Behind the wheels of a parcel robot stands a 4.6 kg battery. We need a wall that closes it in, carries the power board and supports the rear of the deck.

From the floor under the wheel axis, x forward: the battery fills x -129 to -75, y ±155, z 15 to 155. Its leads leave the rear face at y ±124, z 128, through glands 18 mm across. A foam pad, 8 mm thick, goes on top and should be squeezed by about 2 mm. The pan's top is at z 15, with M5 holes at x -143, y ±94 and ±130. Deck screws, M4, come down to z 163 at x -94, y -10 and -140, with up to 60 N each.

The board's six holes are at y 0 and ±95, z 99 and 151, behind the wall. A castor swings within 39 mm of a vertical axis at x -172, up to z 54. Build rate: 1,000 a year.

One bent sheet can be wall, lid and bracket at once. The web stands against the battery's rear face. Its top flange runs 46 mm forward over the battery, with its underside at z 161. That is 6 mm above the battery, so the 8 mm pad is squeezed by 2 mm and holds the battery down. The same flange takes the nuts for both deck screws.

The loads are small, so 2 mm aluminium 5052 is enough. It bends without cracking at a 2 mm inside radius and needs no coating indoors.

Two feet turn to the rear, each with two pressed nuts. They start 84 mm from the centreline, outside the castor's circle. The castor's wheel comes within about 2 mm of the web's plane, so an arch 64 mm wide, with its top at z 56, gives it free room. The battery's glands pass through 29 mm holes.

The part in build123d (millimetres):

```python
"""Bulkhead."""

from build123d import *

SIDES = (1, -1)
UP = (Align.CENTER, Align.CENTER, Align.MIN)
DOWN = (Align.CENTER, Align.CENTER, Align.MAX)
PX, NX, PY, NY, PZ, NZ = (1, 0, 0), (-1, 0, 0), (0, 1, 0), (0, -1, 0), (0, 0, 1), (0, 0, -1)
CLINCH_HOLE = {3: 4.2, 4: 5.4, 5: 6.4}
WELL_Z = 163
WELL_X = 94
WELL_YS = (-10, -140)
PAN_Z = 12
PAN_T = 3
FLOOR_Z = PAN_Z + PAN_T
SHEET_T, SHEET_CORNER = 2, 4
FOLD = 2 * SHEET_T  # every bend has an inside radius of one thickness
WEB_Z = (FLOOR_Z + FOLD, WELL_Z - FOLD)
FRONT_FOOT_YS = (-125, -45, 45, 125)
FLANGE_L = 26
REAR_FOOT_X = -52
REAR_FOOT_YS = (-97, -42, 42, 76)
GROMMET_HOLE = 25
BATTERY_X = -102
BATTERY_SIZE = (54, 310, 140)
BATTERY_LEAD = (124, 128)
BULKHEAD_X = BATTERY_X - BATTERY_SIZE[0] / 2
BULKHEAD_HALF, BULKHEAD_TOP_L, BULKHEAD_FEET, BULKHEAD_FOOT_X, BULKHEAD_FOOT_YS, BULKHEAD_ARCH = 152, 48, (84, 140), -143, (94, 130), (64, 56)
BULKHEAD_FOOT_L = 24
CASTOR_X = 172
BRIDGE_SCREWS = [(i * 12, j * 59) for i in SIDES for j in SIDES]
STANDOFF_L = 8
POWER_HOLES = [(u, j * 26) for u in (-95, 0, 95) for j in SIDES]
POWER_Z = 125


def on(origin, z_dir=PZ, x_dir=None):
    """A place whose z points along z_dir."""
    return Location(Plane(origin, x_dir or (PY if abs(Vector(z_dir).X) > 0.9 else PX), z_dir))


POWER_PLACE = on((BULKHEAD_X - STANDOFF_L, 0, POWER_Z), NX, NY)
POWER_POSTS = [POWER_PLACE * Pos(hole) for hole in POWER_HOLES]
BRIDGE_FEET = [(k * CASTOR_X + x, y) for k in SIDES for x, y in BRIDGE_SCREWS]
FEET = [(WELL_X, y) for y in FRONT_FOOT_YS] + [(REAR_FOOT_X, y) for y in REAR_FOOT_YS] + [(BULKHEAD_FOOT_X, k * y) for k in SIDES for y in BULKHEAD_FOOT_YS] + BRIDGE_FEET


def flange(root, out, up, width, leg, corner=0, t=SHEET_T):
    """A square bend and its leg. root: the middle of the web's edge, on the face inside the bend; out: the way the web runs; up: the way the leg runs."""
    plane = Plane(root, out, Vector(out).cross(Vector(up)))
    with BuildPart() as bent:
        with BuildSketch(plane):
            with Locations((0, t)):
                Circle(2 * t)
                Circle(t, mode=Mode.SUBTRACT)
                Rectangle(2 * t, 2 * t, align=(Align.MIN, Align.MAX), mode=Mode.INTERSECT)
            with Locations((t, t)):
                Rectangle(t, leg, align=(Align.MIN, Align.MIN))
        extrude(amount=width / 2, both=True)
        if corner:
            fillet(bent.edges().filter_by(Axis(root, out)).group_by(Axis(root, up))[-1], corner)
    return bent.part


def foot(x, way, ys, reach=FLANGE_L):
    """A flange on the pan, bent from the web's face at x toward way."""
    return flange((x, sum(ys) / 2, WEB_Z[0]), NZ, (way, 0, 0), abs(ys[1] - ys[0]), reach - FOLD, SHEET_CORNER)


def shelf(x, way, ys, reach=FLANGE_L):
    """A flange under the deck, bent from the web's face at x toward way."""
    return flange((x, sum(ys) / 2, WEB_Z[1]), PZ, (way, 0, 0), abs(ys[1] - ys[0]), reach - FOLD, SHEET_CORNER)


def clinch_holes(feet, wells):
    with BuildPart() as holes:
        with Locations(*[(x, y, FLOOR_Z) for x, y in feet]):
            Cylinder(CLINCH_HOLE[5] / 2, SHEET_T, align=UP)
        with Locations(*[(x, y, WELL_Z) for x, y in wells]):
            Cylinder(CLINCH_HOLE[4] / 2, SHEET_T, align=DOWN)
    return holes.part


face = BULKHEAD_X - SHEET_T
flanges = [foot(face, -1, [k * y for y in BULKHEAD_FEET], BULKHEAD_FOOT_L) for k in SIDES] + [shelf(BULKHEAD_X, 1, (-BULKHEAD_HALF, BULKHEAD_HALF), BULKHEAD_TOP_L)]
nuts = clinch_holes(FEET[8:12], [(-WELL_X, y) for y in WELL_YS])
with BuildPart() as bulkhead:
    with BuildSketch(Plane.YZ.offset(face)) as web:
        with Locations((0, sum(WEB_Z) / 2)):
            Rectangle(2 * BULKHEAD_HALF, WEB_Z[1] - WEB_Z[0])
        fillet(web.vertices().group_by(Axis.Y)[0], SHEET_CORNER)
        RectangleRounded(BULKHEAD_ARCH[0], 2 * BULKHEAD_ARCH[1], 2 * SHEET_CORNER, mode=Mode.SUBTRACT)  # room for the castor's swing
        with Locations(*[(k * BATTERY_LEAD[0], BATTERY_LEAD[1]) for k in SIDES]):
            Circle(GROMMET_HOLE / 2 + 2, mode=Mode.SUBTRACT)
        with Locations(*[(post.position.Y, post.position.Z) for post in POWER_POSTS]):
            Circle(CLINCH_HOLE[3] / 2, mode=Mode.SUBTRACT)
    extrude(amount=SHEET_T)
    add(flanges)
    add(nuts, mode=Mode.SUBTRACT)

result = bulkhead.part
```
